The two door hinges of a laboratory oven are bolted to thin sheet rims, and this part gives their bolts something to hold in. Each hinge has one behind the cabinet's rim and one behind the door's, so an oven takes four: 2,400 a year.

Two 1/4-20 bolts, 38.1 mm apart, come through from outside. Nobody can reach behind the rim once the oven is built. The steel rims are 2.4 mm thick in the cabinet and 1.5 mm in the door; the bolts reach 7.8 and 8.7 mm past their inner faces.

Flat room on the rim, from the midpoint between the bolts: 8.9 mm to either side of their line, 32 mm each way along it, and 12 mm inward.

Worst load: 50 N at the edge of the open door, 370 mm from the pin, against its stop. That is 9.3 N m per hinge. The leaf pries about its edge, 10 mm beyond the bolts, so each bolt pulls with about 460 N.

A 1.5 mm rim would give a 1/4-20 bolt little more than one turn of thread. This bar is 8 mm thick, so the 7.8 mm of bolt that reaches it in the cabinet engages 7.8/1.27 = 6 turns, less its chamfer. At 460 N the thread sees about 460/(π x 6.35 x 7.8/2) = 6 MPa.

Both holes are in one bar. That fixes their 38.1 mm pitch, and the bar cannot turn with a bolt as a loose nut would. It is welded behind the rim, so the hinges can be bolted on and taken off from outside.

The bar is 16 mm wide, which leaves 4.8 mm of steel beside each hole and 0.9 mm to the limit of the room. Its length of 56 mm leaves 5.8 mm beyond each hole.

S235 plate welds readily to the steel rims. The outline is laser cut with 2 mm corners, then the holes are drilled and tapped.

The part in OpenSCAD (millimetres):

```openscad
// Nut bar.

$fn = 96;

SIDES = [-1, 1];
BOLT_D = 6.35;
BOLT_PITCH = 38.1;
BAR_W = 16;
BAR_L = 56;
BAR_T = 8;
CORNER = 2;
eps = 0.01;


module holes(points, d, depth) {
    for (p = points)
        translate([p[0], p[1], -eps])
            cylinder(d = d, h = depth + 2 * eps);
}


module plate(w, h, t, corner) {
    linear_extrude(height = t)
        offset(r = corner)
            square([w - 2 * corner, h - 2 * corner], center = true);
}


module bar() {
    difference() {
        plate(BAR_W, BAR_L, BAR_T, CORNER);
        holes([for (s = SIDES) [0, s * BOLT_PITCH / 2]], BOLT_D, BAR_T);
    }
}


bar();
```
